Between a sliding battery and the steel cover above it, a robot needs a layer that holds the battery down without rattle and can't short or scratch it.

Datum: battery centre, y to the rear, heights from the battery's top.
- The battery is 138 x 200 mm and is pushed in from the rear by hand. Its height may vary by a millimetre or so.
- The steel cover's underside is at 5.5 mm. Inside it is 152 mm wide, from a front lip at y = −100 to its rear edge at y = 150.
- Two soft foam strips, 10 x 180 mm, hang from the cover at x = ±40, from y = −80 to 100. They are 6 mm thick when free and work best at 4 mm.
- The material next to the battery must be flame-retardant.
- Quantity: 300 a year.

Foam alone would drag and tear as the battery slides under it. A stiff, slick sheet bonded below the strips spreads their pressure and takes the rubbing. Flame-retardant ABS also insulates the battery from the steel.

The thickness follows from the gap: 5.5 − 4 = 1.5 mm leaves the foam at its working height, with 2 mm to give either way. The sheet is 140 mm wide, so it covers the 138 mm battery and stays free of the cover's sides, and 240 mm long, from y = −95 to 145.

A battery entering from behind would hit a flat edge. The last 30 mm are therefore bent up hot by 6°, which lifts the end by 3 mm and still leaves it 0.9 mm below the steel. Over a battery that is a full millimetre taller, the end touches the steel and flexes by 0.1 mm. That does no harm: even with the foam pressed by its full 2 mm, it takes only about 3 N. The bend starts at y = 115, behind the foam, so the strips are bonded to flat sheet. Cutting and one bend need no mould.

The part in CadQuery (millimetres):

```python
"""Guard liner. A slick, insulating sheet that two foam strips under the steel cover press onto the battery. Its rear end is bent up as a lead-in.

Heights count from the battery's top, but y counts from the sheet's middle, 25 mm behind the battery's centre."""

import math
import cadquery as cq


def sin(angle):
    return math.sin(math.radians(angle))


def cos(angle):
    return math.cos(math.radians(angle))


RAIL_L = 240
GUARD_LINER = (140, RAIL_L, 1.5)
LINER_LEAD, LINER_RISE, LINER_BEND = 30, 6, 15

width, length, t = GUARD_LINER
knee = length / 2 - LINER_LEAD
setback = (LINER_BEND + t / 2) * math.tan(math.radians(LINER_RISE / 2))
bend_start = knee - setback
outer = LINER_BEND + t

result = (
    cq.Workplane("YZ")
    .moveTo(-length / 2, 0)
    .lineTo(bend_start, 0)
    .tangentArcPoint((bend_start + outer * sin(LINER_RISE), outer * (1 - cos(LINER_RISE))), relative=False)
    .polarLine(LINER_LEAD - setback, LINER_RISE)
    .polarLine(t, LINER_RISE + 90)
    .polarLine(LINER_LEAD - setback, LINER_RISE + 180)
    .tangentArcPoint((bend_start, t), relative=False)
    .lineTo(-length / 2, t)
    .close()
    .extrude(width / 2, both=True)
)
```
